This cover closes the left side of a 40 mm wide, 150 mm high servo driver and lets warm air rise past the power board. Measured from the driver's lower front left corner (x right, y back, z up), it meets the bezel at y = 20, the right cover at x = 21, the heat sink's base at x = 18.5 behind y = 94.8, and the back plate at y = 127.9. Barbs 5 mm wide reach to about 1 mm inside the roof and floor planes: the chassis's at y = 40 and 88 (x 14.6 to 18.5), the right cover's at y = 52 and 68 (catching at x = 18), the bezel's at x = 16.4 (catching at y = 25). Board screw heads reach out to x = 1.8. A screwdriver must pass from the front to an M5 screw at x = 6, z = 5. The driver is IP20, and 100,000 covers are needed a year.

The cover is a drafted, open-sided shell, injection moulded in PC-ABS V0, which is flame-retardant and can spring over the barbs. The wall is 1.6 mm, since the screw heads leave only 1.8 mm.

Windows 5.4 mm wide in roof and floor take each 5 mm barb with 0.2 mm a side. The barbs overlap the wall by about 0.6 mm, which the roof and floor give as the cover slides on, so it needs no screws. The seam edge steps back from x = 21 to 18.3 behind y = 94.6 to clear the heat sink's base.

The lower left edge is cut away 12.5 mm wide. From y = 33 it rises at 7.4°, to about 12 mm at the rear, and leads the screwdriver to the fixing screw. Two rows of nineteen slots, 4 x 2 mm, go through both roof and floor, so air enters below and leaves above; a finger can't pass. Slides form the windows and slots. Two pads stand 0.5 mm above the roof's edge at the seam, which is about 0.8 mm above the drafted roof round them.

The part in CadQuery (millimetres):

```python
"""Left cover."""

from math import radians, tan
import cadquery as cq

WIDTH, DEPTH, HEIGHT = 40, 133, 150
WALL, DRAFT, GAP, ROOT_R = 1.6, 1, 0.2, 0.6  # mouldings
RAMP_W, RAMP_Y, RAMP_ANGLE = 12.5, 33, 7.4  # screwdriver ways to the fixing screws
WEB_X, WEB_T = 18.5, 4  # the chassis's upright plate, which carries its barbs: right face, thickness
CAST_DRAFT = 1.5
BACK_T = 4.5
BEZEL_Y, SEAM_X, COVER_END = 20, 21, 94.6
SNAP_W = 5
TONGUE_T = 1.4
CHASSIS_BARBS, COVER_TONGUES, BEZEL_TONGUES = (40, 88), (52, 68), (16.4, 32)  # y, y, x
COVER_CATCH_X, BEZEL_CATCH_Y, BARB_L = 18, 25, 3
VENT_PITCH = 4
VENT_W = 2
ROOF_VENT_Y, ROOF_VENTS, ROOF_VENT_ROWS = 50, 19, ((2.8, 6.8), (8.4, 12.4))
ROOF_STOP = ((3, 8), 4, 0.5)
ROOF_STOP_YS = (44, 125.6)


def about(centre, size):
    return centre - size / 2, centre + size / 2


def across(x):
    """Workplane at x: its axes are y and z."""
    return cq.Workplane("YZ", origin=(x, 0, 0))


def block(xs, ys, zs):
    """A box between three pairs of faces."""
    size = [abs(b - a) for a, b in (xs, ys, zs)]
    return cq.Workplane("XY").box(*size).translate(tuple(sum(pair) / 2 for pair in (xs, ys, zs)))


def fall(run, angle=DRAFT):
    return run * tan(radians(angle))


def ramp(y):
    """Depth of a screwdriver way at y."""
    return fall(y - RAMP_Y, RAMP_ANGLE)


def level(depth, top):
    """The height that lies so far inside the driver's top or bottom."""
    return HEIGHT - depth if top else depth


TONGUE = (WALL + GAP + 0.1, WALL + GAP + 0.1 + TONGUE_T)  # depth of a tongue's two faces under the outside
REAR_FACE = DEPTH - BACK_T - fall(WIDTH - WEB_X, CAST_DRAFT)  # the back plate's thickest line


def pan(inset, ys):
    """The cover's body, from the seam to its side wall, with the screwdriver way cut out; inset gives the room inside."""
    far = DEPTH + 20
    body = (
        across(SEAM_X)
        .center(sum(ys) / 2, HEIGHT / 2)
        .rect(ys[1] - ys[0], HEIGHT - 2 * inset)
        .extrude(-(SEAM_X - inset), taper=DRAFT)
    )
    way = (
        across(RAMP_W + inset)
        .polyline([(0, -10), (far, -10), (far, ramp(far) + inset), (0, ramp(0) + inset)])
        .close()
        .extrude(-(RAMP_W + inset + 1), taper=-DRAFT)
    )
    body = body.cut(way)
    if inset:
        body = body.faces("<X").edges().fillet(ROOT_R)
    return body


cover = pan(0, (BEZEL_Y - 2, DEPTH)).cut(pan(WALL, (0, DEPTH + 15)))
for ys in ((0, BEZEL_Y), (REAR_FACE - 0.1, DEPTH + 1)):
    cover = cover.cut(block((-1, SEAM_X), ys, (-1, HEIGHT + 1)))
cover = cover.cut(block((WEB_X - GAP, SEAM_X), (COVER_END, DEPTH), (-1, HEIGHT + 1)))  # beside the fins

for top in (0, 1):
    through = (level(-1, top), level(TONGUE[0] + 0.3, top))
    for y in CHASSIS_BARBS:
        cover = cover.cut(block((WEB_X - WEB_T + 0.2, WEB_X + 0.1), about(y, SNAP_W + 2 * GAP), through))
    for y in COVER_TONGUES:
        cover = cover.cut(
            block((COVER_CATCH_X - BARB_L - GAP, COVER_CATCH_X + 0.1), about(y, SNAP_W + 2 * GAP), through)
        )
    cover = cover.cut(
        block(about(BEZEL_TONGUES[0], SNAP_W + 2 * GAP), (BEZEL_CATCH_Y - 0.1, BEZEL_CATCH_Y + BARB_L + GAP), through)
    )

for xs in ROOF_VENT_ROWS:  # vents in roof and floor
    vents = (
        cq.Workplane("XY", origin=(0, 0, -1))
        .pushPoints([(sum(xs) / 2, ROOF_VENT_Y + k * VENT_PITCH) for k in range(ROOF_VENTS)])
        .rect(xs[1] - xs[0], VENT_W)
        .extrude(HEIGHT + 2)
    )
    cover = cover.cut(vents)

for y in ROOF_STOP_YS:
    cover = cover.union(block(ROOF_STOP[0], about(y, ROOF_STOP[1]), (HEIGHT - 1, HEIGHT + ROOF_STOP[2])))

result = cover
```
